This part carries motor, gears and output in a mini steering servo; 200,000 a year. Heights (mm) count from the servo's floor, x from its centre. Covers meet it at 5.7 and 18.4, outside 28.2×13.4; 1.4 mm screws pass at x ±12.4, y ±4.9.

From below: motor, 12×10, x 5.45; potentiometer, 10×8.4 with corners rounded to 1.2, shaft x −7.3, body from −11.5. Both faces sit at 17.6, with 4 mm bosses 0.7 high. A 25.4×10.8 board stops at 2.35. The lead leaves at 7.1, −x end, in a soft neck 5.2×3.0.

Above: a 1.2 mm pin (x −0.7, foot 18.05, gear resting at 19.7, wheel radius 5.5) and a 1.0 mm pin (x 5.75, foot 20.55, gear resting at 21.75, underside of its wheel 21.15) over the motor's pinion (top 19.7). Centres within 0.05.

The output's 3 mm spigot needs a bearing from 24.25 to 25.65 for 88 N, inside a 6.2 mm groove, widened to radius 3.9 over 228° round −x. Stop it at ±96°.

Every gear centre depends on this part, so it is one moulding in PBT-GF30, which hardly swells with damp.

A 0.8 mm deck at 17.6 to 18.4 divides motor from gears. Bosses lift both pins' seats to the gears' resting heights. The second boss stands on a hood 0.45 mm over the motor's pinion, open toward the first pin so that the wheel can mesh.

The spigot's bearing stands almost 6 mm above the deck and takes 88 N, so it is a cradle with a 1.4 mm wall on an 8.4 mm plinth, with three buttresses. It is cut away where the wheels pass. A rib behind it, 36° wide, meets the ends of the 228° groove at ±96°.

Under the deck, ribs key motor and potentiometer with 0.08 mm a side for glue; their bosses do the locating. The four screw posts start at radius 1.4 at the foot, and draft thickens them to 1.53 at the deck. This leaves 0.1 mm of air at the potentiometer's corners and still 0.5 mm of wall round the screw holes. From 1.55 at the foot, the two posts at the −x end would reach 1.68 and foul these corners by 0.05 mm. Three longer ribs seat the board. Each screw hole is cored from both ends, because one pin 13 mm long and 1.6 mm thick would bend.

CAD program (CadQuery, mm):

```python
"""Middle case."""

import math
import cadquery as cq

CASE_L = 28.2
CASE_W = 13.4
CORNER_R = 0.7
LOWER_SEAM, UPPER_SEAM, SEAM_BREAK = 5.7, 18.4, 0.12
DRAFT = 0.6
WALL, ROOF = 1.0, 0.8  # side walls of the lower two parts; floor and top cover
LAP_T, LAP_H, LAP_PLAY = 0.5, 0.6, 0.1  # lap joint at the lower seam
LIP_T, LIP_H, LIP_L, LIP_PLAY = 0.9, 1.6, 5.0, 0.02  # lips that centre the top cover before it meets the pins; its wall gives if they come out tight
RIB_T, RIB_H = 0.8, 5.0  # pocket ribs of motor and potentiometer
LEAD_IN, INSIDE_R = 0.3, 0.2
SCREW_X, SCREW_Y = 12.4, 4.9
SCREW_CLEAR = 1.6
POST_R, TOP_POST_R = 1.4, 1.4  # corner posts round the screws; draft thickens the lower ones by 0.13 toward the potentiometer's corners
DECK_T = 0.8
DECK_Z = UPPER_SEAM - DECK_T
STAGES = [(0.3, 8, 33), (0.3, 9, 34), (0.3, 8, 35), (0.4, 7, 26)]
CENTRES = [module * (small + large) / 2 for module, small, large in STAGES]
OUTPUT_X = -7.3
MAIN_PIN_X = OUTPUT_X + CENTRES[3]
SIDE_PIN_X = MAIN_PIN_X + CENTRES[2]
MOTOR_X = MAIN_PIN_X + CENTRES[0]
MAIN_PIN_D = 1.2
MAIN_PIN_Z = 18.05
SIDE_PIN_D = 1.0
SIDE_PIN_Z = 20.55
DECK_GRIP = 0.01
FACES = [0.8, 1.2, 1.1, 2.5]  # widths of the four wheels
GEAR_GAP, DECK_GAP = 0.4, 0.3  # between wheels that overlap; under the first and the second wheel
GEAR2_Z = 21.15
GEAR3_Z = GEAR2_Z + FACES[1] + GEAR_GAP
OUTPUT_Z = GEAR3_Z + FACES[2] + GEAR_GAP
SEAT_D, SEAT_Z = 2.6, 19.7  # boss of the main pin, inside the first gear's hub
SIDE_SEAT_D, SIDE_SEAT_Z = 2.4, 21.75  # boss of the side pin, inside the second gear
HOOD_D, HOOD_X, HOOD_ROOF_Z, HOOD_DRAFT = 5.8, 4.65, 20.15, 3  # bridge over the motor pinion
SPIGOT_D = 3.0
SPIGOT_PLAY = 0.04
GROOVE_H = 1.4
CRADLE_FOOT_D, CRADLE_TOP_D, CRADLE_CUT_R, BUTTRESS_T = 8.4, 5.9, 5.55, 1.2  # its bearing on the deck, open where the wheels pass
CRADLE_TOP = OUTPUT_Z + GROOVE_H
PLINTH_H = OUTPUT_Z - DECK_GAP - UPPER_SEAM  # the cradle's foot and its buttresses rise to just under the wheel
STOP_R = 3.75
STOP_HALF = 18
STOP_PLAY = 0.15
MOTOR_D = 12.0
MOTOR_W = 10.0
MOTOR_L = 15.0
MOTOR_BOSS_D = 4.0
POT_W = 8.4
POT_L = 10.0
POT_BUSH_D = 4.0
MOTOR_RIBS_X, POT_RIBS_X = (-2.2, 2.2), (-1.6, 2.6)
POCKET_PLAY, PILOT_PLAY = 0.08, 0.03  # each side between the ribs, where the glue goes; across the bosses that locate
BOARD_L = 25.4
BOARD_W = 10.8
BOARD_T = 0.8
BOARD_GAP = 0.25
BOARD_Z = DECK_Z - MOTOR_L - BOARD_GAP - BOARD_T
REST_T, REST_LAP = 1.0, 0.75
NOTCH_W, NOTCH_H, NOTCH_R, NOTCH_DRAFT = 4.8, 2.8, 0.8, 3
SCREWS = [(sx * SCREW_X, sy * SCREW_Y) for sx in (-1, 1) for sy in (-1, 1)]


def tan(angle):
    return math.tan(math.radians(angle))


def level(z):
    return cq.Workplane("XY", origin=(0, 0, z))


def lean(z):
    """How far the draft has drawn the case's walls in at a height."""
    return abs(z - LOWER_SEAM) * tan(DRAFT)


def case_outline(inset=0.0):
    """The case's outline at the lower seam."""
    return (
        cq.Sketch()
        .rect(CASE_L - 2 * inset, CASE_W - 2 * inset)
        .vertices()
        .fillet(max(CORNER_R - inset, 0.3))
    )


def room_outline(z, wall, post_r):
    """The inside of a case part, between its walls and corner posts."""
    inset = wall + lean(z)
    outer = "<X or >X or <Y or >Y"
    return (
        cq.Sketch()
        .rect(CASE_L - 2 * inset, 2 * (SCREW_Y - post_r))
        .rect(2 * (SCREW_X - post_r), CASE_W - 2 * inset)
        .clean()
        .reset()
        .vertices(f"not ({outer})")
        .fillet(post_r)
        .reset()
        .vertices(outer)
        .fillet(0.25)
    )


def turned(points, x=0.0, y=0.0):
    """A solid of revolution about an upright axis, from (radius, z) points."""
    return (
        cq.Workplane("XZ", origin=(x, y, 0))
        .polyline(points)
        .close()
        .revolve(360, (0, 0, 0), (0, 1, 0))
    )


def seat(d, mouth, floor, x=0.0, y=0.0, taper=0.0, lead_in=LEAD_IN):
    """A blind bore with a lead-in at its mouth; d holds at the floor."""
    way = math.copysign(1, floor - mouth)
    r = d / 2 + abs(floor - mouth) * tan(taper)
    return turned([(0, mouth), (r + lead_in, mouth), (r, mouth + way * lead_in), (d / 2, floor), (0, floor)], x, y)


def notch(x, length, below=0.0):
    """The lead's notch in the end wall, open toward the bottom cover."""
    half, top = NOTCH_W / 2, LOWER_SEAM + NOTCH_H
    foot = half + (NOTCH_H + below) * tan(NOTCH_DRAFT)
    return (
        cq.Workplane("YZ", origin=(x, 0, 0))
        .polyline([(-foot, LOWER_SEAM - below), (foot, LOWER_SEAM - below), (half, top), (-half, top)])
        .close()
        .extrude(length)
        .edges("|X and >Z")
        .fillet(NOTCH_R)
    )


def pocket_ribs():
    """Ribs under the deck that key the motor's can and the potentiometer's body."""
    pot_back, pot_front = OUTPUT_X - POT_W / 2, OUTPUT_X - POT_W / 2 + POT_L
    motor_back, motor_front = MOTOR_X - MOTOR_D / 2, MOTOR_X + MOTOR_D / 2
    end, side = CASE_L / 2 - WALL / 2, CASE_W / 2 - WALL / 2
    ribs = (
        level(DECK_Z)
        .pushPoints([((pot_front + motor_back) / 2, 0)])
        .rect(motor_back - pot_front - 2 * POCKET_PLAY, 2 * side)
    )
    for x, half in [(MOTOR_X + x, MOTOR_W / 2) for x in MOTOR_RIBS_X] + [(OUTPUT_X + x, POT_W / 2) for x in POT_RIBS_X]:
        y = (side + half + POCKET_PLAY) / 2
        ribs = ribs.pushPoints([(x, y), (x, -y)]).rect(RIB_T, side - half - POCKET_PLAY)
    for near, far in ((motor_front + POCKET_PLAY, end), (pot_back - POCKET_PLAY, -end)):
        ribs = ribs.pushPoints([((near + far) / 2, 0)]).rect(abs(far - near), RIB_T)
    return ribs.extrude(-RIB_H, taper=DRAFT)


def board_rests():
    """Three ribs down the walls, whose ends reach into the bottom cover and seat the board."""
    board_top, lap_z = BOARD_Z + BOARD_T, LOWER_SEAM - LAP_H
    end, side = CASE_L / 2 - WALL / 2, CASE_W / 2 - WALL / 2
    near_x, near_y = BOARD_L / 2 - REST_LAP - 0.25, BOARD_W / 2 - REST_LAP
    x, y = OUTPUT_X + POT_RIBS_X[0], (side + near_y) / 2
    rests = (
        level(DECK_Z)
        .pushPoints([(x, y), (x, -y)])
        .rect(REST_T, side - near_y)
        .pushPoints([((end + near_x) / 2, 0)])
        .rect(end - near_x, REST_T)
        .extrude(board_top - DECK_Z, taper=DRAFT)
    )
    # Below the lap they clear the bottom cover's wall
    cover_wall = (
        level(lap_z)
        .rect(CASE_L, CASE_W)
        .rect(CASE_L - 2 * (WALL + LAP_PLAY), CASE_W - 2 * (WALL + LAP_PLAY))
        .extrude(-lap_z)
    )
    return rests.cut(cover_wall)


def behind_hood_face():
    """All that lies on the first gear's side of the hood's open face."""
    knee, rise = HOOD_X + (HOOD_ROOF_Z - UPPER_SEAM) * tan(HOOD_DRAFT), 4.0
    return (
        cq.Workplane("XZ")
        .polyline([(0, UPPER_SEAM), (HOOD_X, UPPER_SEAM), (knee, HOOD_ROOF_Z), (knee + rise * tan(DRAFT), HOOD_ROOF_Z + rise), (0, HOOD_ROOF_Z + rise)])
        .close()
        .extrude(HOOD_D, both=True)
    )


def stop_rib():
    """The output's stop, a sector whose middle points along -x; its radius and angle hold at the top."""
    top = CRADLE_TOP - STOP_PLAY
    spread = (top - UPPER_SEAM) * tan(DRAFT)
    apex, far = spread / math.sin(math.radians(STOP_HALF)), 2 * STOP_R
    half = (far + apex) * tan(STOP_HALF)
    wedge = (
        cq.Workplane("XY", origin=(OUTPUT_X, 0, UPPER_SEAM))
        .polyline([(apex, 0), (-far, half), (-far, -half)])
        .close()
        .extrude(top - UPPER_SEAM, taper=DRAFT)
    )
    return turned([(0, UPPER_SEAM), (STOP_R + spread, UPPER_SEAM), (STOP_R, top), (0, top)], OUTPUT_X).intersect(wedge)


def wheel_way():
    """The room in which the wheels of the main pin go down past the cradle."""
    rise = CRADLE_TOP + 1 - UPPER_SEAM
    return turned([(0, UPPER_SEAM), (CRADLE_CUT_R, UPPER_SEAM), (CRADLE_CUT_R + rise * tan(HOOD_DRAFT), UPPER_SEAM + rise), (0, UPPER_SEAM + rise)], MAIN_PIN_X)


def cradle(lip_x, lip_y):
    """The output's lower bearing and thrust face on its plinth, with its stop rib and three buttresses that reach to the lips."""
    bore, back, shoulder = (SPIGOT_D + SPIGOT_PLAY) / 2, lip_x + OUTPUT_X, UPPER_SEAM + PLINTH_H
    body = turned([(0, UPPER_SEAM), (CRADLE_FOOT_D / 2, UPPER_SEAM), (CRADLE_FOOT_D / 2 - PLINTH_H * tan(DRAFT), shoulder),
                   (CRADLE_TOP_D / 2 + (CRADLE_TOP - shoulder) * tan(DRAFT), shoulder), (CRADLE_TOP_D / 2, CRADLE_TOP), (0, CRADLE_TOP)], OUTPUT_X)
    # The corner between the shoulder and the bearing
    body = body.edges("%CIRCLE").edges(cq.selectors.RadiusNthSelector(1)).fillet(INSIDE_R)
    body = body.union(stop_rib())
    for x, length, width in ((OUTPUT_X, BUTTRESS_T, 2 * lip_y), (OUTPUT_X - back / 2, back, BUTTRESS_T)):
        body = body.union(cq.Workplane("XY", origin=(x, 0, UPPER_SEAM)).rect(length, width).extrude(PLINTH_H, taper=1))
    body = body.cut(turned([(0, UPPER_SEAM), ((POT_BUSH_D + PILOT_PLAY) / 2, UPPER_SEAM), (bore, OUTPUT_Z), (bore, CRADLE_TOP - 0.1), (bore + 0.1, CRADLE_TOP), (0, CRADLE_TOP)], OUTPUT_X))
    return body.cut(wheel_way())


lap_z, hood_top = LOWER_SEAM - LAP_H, GEAR2_Z - DECK_GAP
lip_x, lip_y = (size / 2 - lean(UPPER_SEAM) - ROOF - LIP_PLAY - LIP_T / 2 for size in (CASE_L, CASE_W))

hood = (
    turned([(0, UPPER_SEAM), (HOOD_D / 2, UPPER_SEAM), (HOOD_D / 2 - 0.05, hood_top), (0, hood_top)], MOTOR_X)
    .union(turned([(0, hood_top), (SIDE_SEAT_D / 2, hood_top), (SIDE_SEAT_D / 2 - 0.03, SIDE_SEAT_Z), (0, SIDE_SEAT_Z)], SIDE_PIN_X))
    .cut(behind_hood_face())
)

case = (
    level(LOWER_SEAM)
    .placeSketch(case_outline())
    .extrude(UPPER_SEAM - LOWER_SEAM, taper=DRAFT)
    .faces("<Z or >Z")
    .edges()
    .chamfer(SEAM_BREAK)
)
lap = level(LOWER_SEAM).placeSketch(case_outline(LAP_T + LAP_PLAY)).extrude(-LAP_H, taper=3)
room = (
    level(lap_z)
    .placeSketch(room_outline(lap_z, WALL + 0.05, POST_R))
    .extrude(DECK_Z - lap_z, taper=DRAFT)
    .faces(">Z")
    .edges()
    .fillet(INSIDE_R)
)
case = case.union(lap).cut(room).union(pocket_ribs()).union(board_rests())
case = case.cut(notch(-CASE_L / 2 - 1, WALL + 1.5, 2 * LAP_H))

# Lips for the top cover, broken where the first gear passes; their upper halves are its lead-in
lip_outlines = (
    cq.Sketch()
    .rarray(2 * (SCREW_X - TOP_POST_R - 0.5) - LIP_L, 2 * lip_y, 2, 2)
    .rect(LIP_L, LIP_T)
    .reset()
    .rarray(2 * lip_x, 1, 2, 1)
    .rect(LIP_T, LIP_L)
    .reset()
    .vertices()
    .fillet(0.4)
)
lips = (
    level(UPPER_SEAM)
    .placeSketch(lip_outlines)
    .extrude(LIP_H / 2, taper=1)
    .faces(">Z")
    .wires()
    .toPending()
    .extrude(LIP_H / 2, taper=20)
)
case = case.union(lips).union(hood).union(cradle(lip_x, lip_y))
case = case.union(turned([(0, UPPER_SEAM), (SEAT_D / 2 + INSIDE_R, UPPER_SEAM), (SEAT_D / 2, UPPER_SEAM + INSIDE_R), (SEAT_D / 2 - 0.05, SEAT_Z), (0, SEAT_Z)], MAIN_PIN_X))
case = (
    case.cut(seat(MAIN_PIN_D - DECK_GRIP, SEAT_Z, MAIN_PIN_Z, MAIN_PIN_X))
    .cut(seat(SIDE_PIN_D - DECK_GRIP, SIDE_SEAT_Z, SIDE_PIN_Z, SIDE_PIN_X))
    .cut(seat(MOTOR_BOSS_D + PILOT_PLAY, DECK_Z, HOOD_ROOF_Z, MOTOR_X))
    .cut(seat(POT_BUSH_D + PILOT_PLAY, DECK_Z, UPPER_SEAM, OUTPUT_X))
)
# Each screw hole is formed by two core pins that meet halfway
for x, y in SCREWS:
    for mouth in (lap_z, UPPER_SEAM):
        case = case.cut(seat(SCREW_CLEAR, mouth, (lap_z + UPPER_SEAM) / 2, x, y, DRAFT, 0.1))

result = case
```
